**Background:** A brake on the back of a stepper motor needs a guard to IP40. Distances run back from the motor's rear face; directions are seen from the rear, cable side up.

- Stay inside an 86 mm square and 60 mm length.
- Brake: radius 39 mm to 33.6 mm back, then 38 mm to 40.6. Three 8 mm screw heads at radius 35 mm, evenly spaced from 15 degrees above right, reach 40.7.
- Four M3 x 45 screws enter the motor 7.5 mm, 24 mm left of and 38.5 mm above the axis, then every quarter turn. Heads 5.6 x 2.4 mm.
- Mounting screws with 10 mm heads are reached from behind, 34.8 mm off both centrelines.
- A feeler gauge must reach the brake's gap, 12 mm back, from the left. An 11 mm rubber plug closes the opening.
- Top: 6 mm grommet hole at 30.5 mm for leads from the brake's back; cable clamp on two M2 screws at 28 mm, 16 mm apart, entering 3.3 mm.
- 20,000 yearly.

The cover only guards the brake and holds its cable, so thin walls will do: 2.2 mm of die-cast aluminium A380. The rim is faced to close on the motor, and the holes are drilled afterwards.

Its corners are recessed to 6 mm radius round the mounting screws' lines, which leaves 1 mm beside a 10 mm head. The cover screws run inside the lobes between these recesses, outside the brake. Their heads seat 37.5 mm back, as 45 - 37.5 gives the 7.5 mm of entry, and lie in notches below the cover's 43.5 mm end. The floor under them is 3 mm thick.

The walls have 0.75 degrees of draft. Over the brake's full-width part they lean in by about 0.45 mm and still clear it by 1.3 mm, or 0.6 mm at the ribs. The end is a narrower pocket that follows the brake's smaller back, with extra room for its screw heads and leads.

The 11 mm port is centred at 9 mm, so it spans 3.5 to 14.5 mm and shows the gap. Ribs inside the top wall give the M2 screws about 3.5 mm of thread.

CAD program (CadQuery, mm):

```python
"""Cover."""

from math import radians, sqrt, tan
import cadquery as cq

FRAME, LENGTH = 86, 123
HALF = FRAME / 2
FRONT_L, STACK_L, REAR_L = 17, 45.5, 17
MOUNT_PITCH = 69.6
RECESS_R, LOBE_R = 6, 3.5
LOBE = MOUNT_PITCH / 2 - RECESS_R
TIE_X, TIE_Y = -24, 38.5
NOTCH_W = 9
NOTCH_R = 2.5
M3_CLEAR = 3.4
CORE_DRAFT = 2
STOCK = 0.4
FLOOR_T = 3
BRAKE_PCD = 70
BOLT_START = 15
BACK_D = 76
CHANNEL_W = 7
COVER_WALL, COVER_DRAFT, COVER_STEP = 2.2, 0.75, 6
PORT_D = 11
PORT_AT = 9
CLAMP_AT = 28
CLAMP_PITCH = 16
CABLE_HOLE = 6
CABLE_HOLE_AT = 2.5
X_REAR = FRONT_L + STACK_L
X_COVER = X_REAR + REAR_L
COVER_L = LENGTH - X_COVER
TIES = [(TIE_X, TIE_Y), (-TIE_Y, TIE_X), (-TIE_X, -TIE_Y), (TIE_Y, -TIE_X)]


def lean(height, angle):
    return height * tan(radians(angle))


CLAMP_PLACE = cq.Plane(
    origin=(0, HALF - lean(CLAMP_AT, COVER_DRAFT), CLAMP_AT),
    xDir=(0, -lean(1, COVER_DRAFT), 1),
    normal=(0, 1, lean(1, COVER_DRAFT)),
)
PORT_PLACE = cq.Plane(
    origin=(lean(PORT_AT, COVER_DRAFT) - HALF, 0, PORT_AT),
    xDir=(0, 1, 0),
    normal=(-1, 0, lean(1, COVER_DRAFT)),
)
CLAMP_SCREWS = [(0, side * CLAMP_PITCH / 2) for side in (-1, 1)]


def section(quarter):
    """Draws a closed profile at the mouth; one quarter's corners (x, y, radius) are repeated round the axis."""
    corners = []
    for _ in range(4):
        corners += quarter
        quarter = [(-y, x, r) for x, y, r in quarter]
    profile = cq.Workplane("XY", origin=(0, 0, -STOCK))
    for i, (x, y, r) in enumerate(corners):
        corner = cq.Vector(x, y)
        back = (cq.Vector(*corners[i - 1][:2]) - corner).normalized()
        ahead = (cq.Vector(*corners[(i + 1) % len(corners)][:2]) - corner).normalized()
        start, end = corner + back * r, corner + ahead * r
        middle = corner + (back + ahead) * (r * (1 - sqrt(0.5)))
        profile = profile.lineTo(start.x, start.y) if i else profile.moveTo(start.x, start.y)
        profile = profile.threePointArc((middle.x, middle.y), (end.x, end.y))
    return profile.close()


def outline(inset=0):
    """The body's section: a square, recessed round each mounting screw."""
    lobe, half = LOBE - inset, HALF - inset
    return section([
        (lobe, half, LOBE_R - inset),
        (-lobe, half, LOBE_R - inset),
        (-lobe, lobe, RECESS_R + inset),
    ])


def cover_casting():
    seat = COVER_L - COVER_STEP
    ledge = cq.Workplane("XY", origin=(0, 0, seat - FLOOR_T))
    core_h = COVER_STEP + FLOOR_T - COVER_WALL

    x, y = TIE_X + NOTCH_W / 2, TIE_Y - NOTCH_W / 2
    end = section([
        (LOBE, HALF, LOBE_R),
        (x, HALF, NOTCH_R),
        (x, y, NOTCH_W / 2),
        (-LOBE, y, NOTCH_R),
        (-LOBE, LOBE, NOTCH_R),
    ])
    casting = end.extrude(COVER_L + STOCK, taper=COVER_DRAFT).faces(">Z").edges().fillet(1.5)
    casting = casting.union(outline().extrude(seat + STOCK, taper=COVER_DRAFT))

    cavity_h = seat + STOCK - FLOOR_T
    rib = cq.Solid.makeCone(2.3, 2.3 + lean(cavity_h, COVER_DRAFT), cavity_h)
    ribs = (  # ribs under the clamp screws
        cq.Workplane("XY", origin=(0, HALF - COVER_WALL + 0.8, -STOCK))
        .rarray(CLAMP_PITCH, 1, 2, 1)
        .eachpoint(lambda loc: rib.moved(loc))
    )
    casting = casting.cut(outline(COVER_WALL).extrude(cavity_h, taper=COVER_DRAFT).cut(ribs))

    # room for the end of the brake
    brake = (
        ledge.circle(BACK_D / 2 + 0.9)
        .extrude(core_h, taper=CORE_DRAFT)
        .faces(">Z").edges().fillet(0.8)
    )
    # and for its screw heads and leads
    heads = (
        ledge.polarArray(BRAKE_PCD / 2, BOLT_START, 360, 3)
        .circle(NOTCH_W / 2 + 0.3)
        .extrude(core_h, taper=CORE_DRAFT)
        .faces(">Z").edges().fillet(0.8)
    )
    channel_l = HALF - COVER_WALL - 0.5
    channel = (
        cq.Workplane("XY", origin=(0, channel_l / 2, seat - FLOOR_T))
        .placeSketch(cq.Sketch().rect(CHANNEL_W + 1, channel_l).vertices().fillet(1.8))
        .extrude(core_h, taper=CORE_DRAFT)
        .faces(">Z").edges().fillet(0.8)
    )
    casting = casting.cut(brake).cut(heads).cut(channel)

    # coring
    core = (
        cq.Workplane("XY", origin=(-TIE_X + 1.8 - 14 / 2, TIE_Y + 1.5 - 15 / 2, seat - FLOOR_T))
        .placeSketch(cq.Sketch().rect(14, 15).vertices().fillet(1.8))
        .extrude(core_h - 1, taper=CORE_DRAFT)
        .faces(">Z").edges().fillet(0.8)
    )
    for angle in range(0, 360, 90):
        casting = casting.cut(core.rotate((0, 0, 0), (0, 0, 1), angle))
    return casting


cover = (
    cover_casting()
    .cut(cq.Workplane("XY").rect(2 * FRAME, 2 * FRAME).extrude(-2 * STOCK))
    .cut(cq.Workplane("XY").pushPoints(TIES).circle(M3_CLEAR / 2).extrude(COVER_L))
    .cut(cq.Workplane(PORT_PLACE).circle(PORT_D / 2).extrude(-6))
    .cut(cq.Workplane(CLAMP_PLACE).pushPoints([(CABLE_HOLE_AT, 0)]).circle(CABLE_HOLE / 2).extrude(-6))
    .cut(cq.Workplane(CLAMP_PLACE).pushPoints(CLAMP_SCREWS).circle(2 / 2).extrude(-6))  # M2
)

result = cover
```
